The electronics on top of a quadcopter's hub need a weather cover that also carries the satellite antenna. Datum: hub centre, X forward, Y left, heights from the cover's seat.

- Seat: a gasket on an octagonal rim, 300 mm square with corners cut at 186 mm from the centre. M3 cap screws sit at (±142, ±54), (±135, ±110) and the same with X and Y swapped.
- A 3 mm pin at (-82, -142) stands 3 mm above the seat. The compass in the antenna must always face the same way.
- Inside: a 160 x 66 tray at 8 mm, a flight controller up to 39 mm, and a cable loop up to 50 mm.
- Antenna post: central, M6 stud, with an 18 mm washer and a nut inside, reaching 8 mm below the crown.
- Crown no higher than 140 mm.

Expect sun, rain and smoke. Sixty a year.

ASA sheet stands sun and rain, and vacuum forming needs only a one-sided mould, which suits sixty a year. The wall is drawn 2 mm throughout, but forming stretches the dome to about 1.6 times the area of its foot, and 2 mm sheet would thin there to some 1.25 mm on average. So it must be formed from 3 mm sheet: the dome then averages about 1.9 mm, and the flange stays near 3 mm, level with the pin's top.

The shape is a tapered dome on a flat flange. It narrows from 256 mm at the foot to 196 mm on top, so its walls lean 22 degrees and leave the mould freely. Corners of 40 mm radius and an 8 mm top edge keep the sheet from thinning sharply.

The foot's width leaves room for the screws: the nearest heads stand about 9 mm off the wall. At 75 mm high, the crown leaves some 17 mm between the post's stud and the cable loop.

Sixteen 3.4 mm holes take the screws. A seventeenth fits over the pin and has no partner elsewhere, so the cover goes on one way only. The crown has a 6.6 mm hole for the post.

The part in CadQuery (millimetres):

```python
"""Cover."""

from math import sqrt
import cadquery as cq

HUB = 300
HUB_CORNER = 186
SIDE_COLUMN, CORNER_COLUMN = (142, 54), (135, 110)
KEY_AT = (-82, -SIDE_COLUMN[0])
COVER_FOOT, COVER_TOP, COVER_R, COVER_H, COVER_EDGE = 256, 196, 40, 75, 8
COVER_WALL = 2
CLEAR = {2.5: 2.9, 3: 3.4, 4: 4.5, 6: 6.6}


def four(x, y):
    return [(x, y), (-x, y), (-x, -y), (x, -y)]


def eight(x, y):
    return four(x, y) + four(y, x)


def octagon(side, corner, radius, height):
    diamond = (
        cq.Workplane("XY")
        .transformed(rotate=(0, 0, 45))
        .rect(2 * corner, 2 * corner)
        .extrude(height)
    )
    return (
        cq.Workplane("XY")
        .rect(side, side)
        .extrude(height)
        .intersect(diamond)
        .edges("|Z")
        .fillet(radius)
    )


COLUMNS = eight(*SIDE_COLUMN) + eight(*CORNER_COLUMN)


def cover_dome(inset):
    """The cover's tapered dome, its faces set in by inset."""
    lean = (COVER_FOOT - COVER_TOP) / 2 / (COVER_H - COVER_WALL)
    side_in = inset * sqrt(1 + lean ** 2)
    sections = []
    for z in (0, COVER_H - inset):
        side = COVER_FOOT - 2 * lean * (z - COVER_WALL) - 2 * side_in
        section = cq.Sketch().rect(side, side).vertices().fillet(COVER_R - side_in)
        sections.append(section.reset().moved(cq.Location((0, 0, z))))
    return (
        cq.Workplane("XY")
        .placeSketch(*sections)
        .loft(ruled=True)
        .edges(">Z")
        .fillet(COVER_EDGE - inset)
    )


cover = (
    octagon(HUB, HUB_CORNER, 3, COVER_WALL)
    .union(cover_dome(0))
    .cut(cover_dome(COVER_WALL))
)
cover = (
    cover.copyWorkplane(cq.Workplane("XY", origin=(0, 0, COVER_WALL)))
    .pushPoints([*COLUMNS, KEY_AT])
    .hole(CLEAR[3], COVER_WALL)
)
cover = (
    cover.copyWorkplane(cq.Workplane("XY", origin=(0, 0, COVER_H)))
    .pushPoints([(0, 0)])
    .hole(CLEAR[6], 2 * COVER_WALL)
)

result = cover
```
